Four holders carry the two spray bars of a tank cleaning robot, and each is closed by a loose half that crews take off to change or aim a bar. The job is to design that half.

Interfaces, from the bar's axis:
- the bar, a tube of 28 mm
- the fixed half, with a face 56 x 30 that stops 0.5 mm short of the axis, and two M6 threads 14 deep, 21 to each side
- M6 socket screws, as elsewhere on the head, but 30 long

Load: 750 N pulling the bar straight away from the fixed half, when the robot backs off with the bar caught. Two of the holders have this half facing the floor, so it should stand out little. Sludge, sand and water. 48 a year.

This half must bend little while two screws pull it on to the tube. I mill it from a stainless 316 block, 56 x 30 to match the fixed half, with a half-round seat for the 28 mm tube and 6.6 mm holes for the screws.

It reaches 19 from the axis, which leaves 5 mm over the tube. Taken as a beam between the screws, 42 apart, that section sees 750 x 42 / 4 / 125 mm³ = 63 MPa from the bar's pull, without the screws' preload. The same height lets the M6 x 30 screws reach 10.5 into the fixed half, short of the thread's end.

Its inner face also stops 0.5 short of the axis. The 1 mm gap between the halves keeps the grip on the tube. The two outer edges are rounded to 2.

The model, in CadQuery:

```python
"""Clamp cap."""

import cadquery as cq

BAR_D = 28
CLAMP_L = 56
CLAMP_W = 30
CAP_H = 19
CLAMP_SLIT = 1
CLAMP_SCREW_X = 21
CLEAR = {3: 3.2, 5: 5.5, 6: 6.6, 8: 9, 10: 11, 12: 13.5}
SIDES = (-1, 1)  # a screw to each side of the bar


def clamp_half(height):
    return (
        cq.Workplane("XY", origin=(0, CLAMP_SLIT / 2, 0))
        .box(CLAMP_L, height - CLAMP_SLIT / 2, CLAMP_W, centered=(True, False, True))
        .edges("|Z and >Y")
        .fillet(2)
        .cut(cq.Workplane("XY").circle(BAR_D / 2).extrude(CLAMP_W / 2, both=True))
    )


cap = (
    clamp_half(CAP_H)
    .faces(">Y")
    .workplane(origin=(0, CAP_H, 0))
    .pushPoints([(side * CLAMP_SCREW_X, 0) for side in SIDES])
    .hole(CLEAR[6])
)

result = cap
```
